- Keeps the fixed rotor bearing of a robot joint from sliding backwards out of its seat.
- Bearing: 35 × 44 × 5. Its rear face is the datum and lies flush with the floor of a Ø53.2 pocket. The inner ring and seals reach out to Ø41.3 and must stay untouched.
- The pocket's floor has four M2 threads on Ø48.2, at 45° and every 90°.
- The shaft behind the bearing is Ø37.4 and turns at up to 3,640 rpm. A rotor collar starts 7.5 mm behind the datum, and screw heads 2 mm high must fit in front of it.
- Thrust from the gear: up to 165 N toward the rear.
- Dry side of the grease seal, close to a warm motor. 1,500 a year.

Only the bearing's outer ring may be touched, and 165 N is little, so a flat ring is enough. I laser-cut it from 304 sheet and tumble off the burr; there is nothing to turn.

The bore is 41.6. It overlaps the outer ring by 1.2 mm all round and clears the seals and the turning shaft. The outside is 53.0, which drops into the 53.2 pocket. The four 2.2 holes do the locating, as the bore needs no close centring.

Thickness is 1.2. Each screw takes 41 N at a lever of 2.7 mm from the middle of that overlap. If only 10 mm of ring round each screw worked, the bending stress would be 6 × 111/(10 × 1.2²) = 46 MPa. With 2 mm heads the stack ends at 3.2 mm, well short of the collar.

The part in CadQuery (millimetres):

```python
"""Bearing retainer."""

import cadquery as cq
from math import cos, radians, sin

CLEAR = {2: 2.2, 2.5: 2.7, 3: 3.4, 4: 4.2}


def at_angle(radius, angle, aside=0):
    """A point so far out along an angle, and so far to the left of that line."""
    a = radians(angle)
    return (radius * cos(a) - aside * sin(a), radius * sin(a) + aside * cos(a))


def on_circle(diameter, angles):
    return [at_angle(diameter / 2, a) for a in angles]


def evenly(count, start=0):
    return [start + k * 360 / count for k in range(count)]


SHIELD_POCKET = 53.2
OUTER_SHOULDER = 41.6
RETAINER_D = SHIELD_POCKET - 0.2
RETAINER_T = 1.2
RETAINER_SCREWS = on_circle(48.2, evenly(4, 45))

retainer = (
    cq.Workplane("XY")
    .circle(RETAINER_D / 2)
    .circle(OUTER_SHOULDER / 2)
    .pushPoints(RETAINER_SCREWS)
    .circle(CLEAR[2] / 2)
    .extrude(RETAINER_T)
)

result = retainer
```
